Around each steel core that carries a wafer pod goes a sleeve that shields the pod's base from the steel flank and makes the pin easy to see. Heights count from the top of the core's 17 mm hexagon, on which the sleeve stands. The core's shank is 9.06 mm in diameter, knurled from 3 to 11 mm up, and ends in a dome that the pod's groove touches at 3.5 mm radius. The dome leaves the shank 36.8 mm up and peaks at 40 mm. From 27 mm upward the finished pin may be no more than 12 mm across, its rounding continuing the dome's 8.5 mm profile radius. A floor mat with 26 mm holes must lift off over it. The core takes the weight; the sleeve takes bumps and alcohol wipes, and must leak charge below 1e9 ohm. 1,200 a year.

Blue static-dissipative acetal is softer than the steel, stands the wipes and turns cleanly from rod. At 1,200 a year turning needs no mould, and the bore can be reamed in the same chucking as the outside.

The foot is 24 mm across, which covers the hexagon and clears the mat's hole by 1 mm a side. It tapers to 13 mm at 27 mm height, then steps to the pin, turned to 11.9 mm. The top follows the dome's curve, 0.05 mm further in, and ends at 36.2 mm, just below the steel, so the groove bears only on the core.

The bore is 9 mm for a 9.06 mm shank. That strains the plastic by 0.06/9 = 0.7 %, or about 19 MPa, which the thinnest full wall of 1.45 mm can hold. But it also swells that wall's outside by about 0.05 mm, so a sleeve turned to 12 mm would make a pin of 12.05 mm, over the 12 mm limit. The outside from 27 mm upward, rounding included, is therefore 0.1 mm smaller in diameter: 11.9 mm as turned, about 11.95 mm once pressed on. The knurl grips the thick lower part. A 0.5 mm chamfer at the foot starts the press fit.

The model, in OpenSCAD:

```openscad
// Pin cone. Its foot is level with the mat; with the core's end, its top makes the SEMI E57 pin.

$fn = 96;

RIM_H = 40;
PIN_D = 12;
TURNED_D = 11.9;  // the press fit swells it by about 0.05, which must stay within PIN_D
PIN_H = 13;
GROOVE_APEX = 14.5;
PIN_END_R = 8.5;
CONE_D = 24;
CONE_TOP = 13;
CONE_LAND = 3;
CONE_LIP = 0.3;
CONE_BORE = 9;
LEAD_IN = 0.5;
CONE_H = RIM_H - PIN_H;
PIN_END_R0 = TURNED_D / 2 - PIN_END_R;  // centre of the pin's rounding
PIN_END_Z0 = CONE_H + GROOVE_APEX - (PIN_D / 2 - PIN_END_R) - PIN_END_R * sqrt(2);  // level with the dome's

// Height of the pin's rounded end above the mat, at radius r.
function pin_end(r) = PIN_END_Z0 + sqrt(pow(PIN_END_R, 2) - pow(r - PIN_END_R0, 2));

bore = CONE_BORE / 2;
lip = CONE_BORE / 2 + CONE_LIP;
END_ANGLE = acos((lip - PIN_END_R0) / PIN_END_R);
END_STEPS = 16;

rotate_extrude()
    polygon(concat(
        [
            [bore, pin_end(lip)],
            [bore, LEAD_IN],
            [bore + LEAD_IN, 0],
            [CONE_D / 2, 0],
            [CONE_D / 2, CONE_LAND],
            [CONE_TOP / 2, CONE_H],
            [TURNED_D / 2, CONE_H],
            [TURNED_D / 2, PIN_END_Z0]
        ],
        // the pin's rounding, up to the lip
        [for (i = [1 : END_STEPS - 1])
            let (a = END_ANGLE * i / END_STEPS)
            [PIN_END_R0 + PIN_END_R * cos(a), PIN_END_Z0 + PIN_END_R * sin(a)]],
        [[lip, pin_end(lip)]]
    ));
```
